- Locates a robot's foot on its steel stand, so that a replacement robot returns to the same place.
- Datum: the joint face between foot and stand. Above it the foot has a 22 mm bore, 11 mm deep; below it the stand has a 22 mm bore, 10 mm deep. Both mouths have a 0.5 mm chamfer.
- An M16 bolt runs through the middle and clamps the joint.
- Two feet are located in this way, 450 mm apart.
- If the bolts slip, the two locations must hold a twist of 3,000 Nm about the vertical.
- The joint gets wet with cleaning agents. It is put together by hand.
- 800 a year.

The part has to fill two 22 mm bores and leave room for a bolt, so it is a plain ring, turned from stainless steel 304 because the joint gets wet.

The outside is 21.97 mm. That slides in by hand and leaves 0.03 mm of play in each bore, so the foot can shift by 0.06 mm in all on the stand. The 17 mm bore clears the M16 bolt by 1 mm, so the sleeve locates and the bolt only clamps. At 20 mm long it is 1 mm shorter than the two bores together, so it can't hold the faces apart.

If the bolts slip, each sleeve takes 3,000 / 0.45 = 6.7 kN. Its section of 152 mm² then sees 44 MPa in shear, which the steel bears easily.

All edges have a 1 mm chamfer, which leads the sleeve into the bores and the bolt into the sleeve.

The part in CadQuery (millimetres):

```python
"""Guide sleeve; z = 0 is its lower end, 10 mm below the joint face."""

import cadquery as cq

SLIP = 0.03
outer = 22 - SLIP
inner = 17
length = 20
edge = 1

result = (
    cq.Workplane("XY")
    .circle(outer / 2)
    .circle(inner / 2)
    .extrude(length)
    .edges("%CIRCLE")
    .chamfer(edge)
)
```
